Two single-core cables, 13.2 mm across and of different phases, cross a generator's switch plate between live copper bars, and two of these parts, face to face, must hold them in place; that makes 800 a year. Measured from the first of two posts with M5 threads, the second post stands 18 mm on and the cables' centres lie 42 and 58 mm on in the same line, 14 mm above the posts' tops. The cables carry up to 220 A each; a short circuit of 3.2 kA drives them apart, and about 120 mm of each cable then bears on this holder.

Each cable is ringed on its own, and a steel ring round one phase would heat up. Among live bars the holder should insulate as well. G10 laminate does both, and a router cuts the whole profile from 15 mm board; only the two 5.5 mm screw holes are drilled on edge, in a jig.

A jaw is 83 mm long and 14 mm high, which is the distance from the posts to the cables' centres. Its two half-round grooves have a radius of 6.6 mm, so a second jaw turned over completes them, and one shape serves above and below.

The first peak of the short circuit is about 3.2 x 1.8 x 1.41 = 8.1 kA. At 16 mm apart that gives 2e-7 x 8,100² / 0.016 = 820 N/m, or 100 N on 120 mm. Under a groove 7.4 mm of laminate remain in each jaw, and 50 N strains them by about 3 MPa, bending included.

The model, in build123d:

```python
"""Cleat jaw."""

import math
from functools import cache
from build123d import *

CLEAR = {4: 4.5, 5: 5.5, 6: 6.6, 8: 9, 10: 11, 12: 13.5, 16: 17.5}
X, Y, Z = Vector(1, 0, 0), Vector(0, 1, 0), Vector(0, 0, 1)
BAR_OUT = 40
TAP_Z = 1020
FEEDER_D, FEEDER_PITCH, FEEDER_OUT = 13.2, 16, BAR_OUT + 44
CLEAT_W = 15
CLEAT_POST = 70
CLEAT_SCREWS = (930, 948)
CUT = Mode.SUBTRACT


def outline(*points):
    """A face through (u, v) points; (u, v, radius) rounds that corner."""
    spots, corners, edges = [Vector(*p[:2]) for p in points], [], []
    for k, (point, spot) in enumerate(zip(points, spots)):
        if len(point) < 3 or not point[2]:
            corners.append([spot])
            continue
        back, on = ((spots[(k + step) % len(spots)] - spot).normalized() for step in (-1, 1))
        half, r = math.acos(back.dot(on)) / 2, point[2]
        corners.append([spot + back * (r / math.tan(half)), spot + (back + on).normalized() * (r / math.sin(half) - r), spot + on * (r / math.tan(half))])
    for here, following in zip(corners, corners[1:] + corners[:1]):
        if len(here) == 3:
            edges.append(Edge.make_three_point_arc(*here))
        if (following[0] - here[-1]).length > 1e-6:
            edges.append(Edge.make_line(here[-1], following[0]))
    return [Face(Wire(edges))]


def discs(d, centres=((0, 0),)):
    return [Face(Wire.make_circle(d / 2, Plane((u, v, 0)))) for u, v in centres]


def pad(sketch, axis, start, end, mode=Mode.ADD, at=Location(), draft=0):
    """Extrudes a sketch along X, Y or Z from start to end; at places the feature."""
    plane = Plane.YZ if axis == X else Plane.XZ if axis == Y else Plane.XY
    place = at * Pos(axis * start) * plane.location
    faces, way = [face.moved(place) for face in sketch], way_in(at, axis) * math.copysign(1, end - start)
    if draft:
        faces = [face if face.normal_at().dot(way) > 0 else -face for face in faces]
    extrude(faces, amount=abs(end - start), dir=way, taper=draft, mode=mode)


def holes(d, centres, axis, start, end, at=Location()):
    pad(discs(d, centres), axis, start, end, CUT, at)


def point_in(frame, point):
    return (frame * Pos(Vector(point))).position


def way_in(frame, way):
    return point_in(frame, way) - frame.position


FEEDER_LANES, CLEAT_H = [TAP_Z - k * FEEDER_PITCH for k in (2, 3)], FEEDER_OUT - CLEAT_POST  # L2, L3


@cache
def cleat_blank():
    """One jaw of the cleat that holds the two cables; their middles lie on z = 0. y runs along the jaw, with the first post at y = 930."""
    low, high = CLEAT_SCREWS[0] - 9, FEEDER_LANES[0] + FEEDER_PITCH
    with BuildPart() as jaw:
        pad(outline((low, 0), (low, -CLEAT_H, 3), (high, -CLEAT_H, 6), (high, 0)), X, -CLEAT_W / 2, CLEAT_W / 2)
        holes(FEEDER_D, [(z, 0) for z in FEEDER_LANES], X, -CLEAT_W / 2, CLEAT_W / 2)
    return jaw.part


@cache
def make_cleat_jaw():
    with BuildPart() as jaw:
        add(cleat_blank())
        holes(CLEAR[5], [(0, z) for z in CLEAT_SCREWS], Z, -CLEAT_H, 0)
    return jaw.part


result = make_cleat_jaw()
```
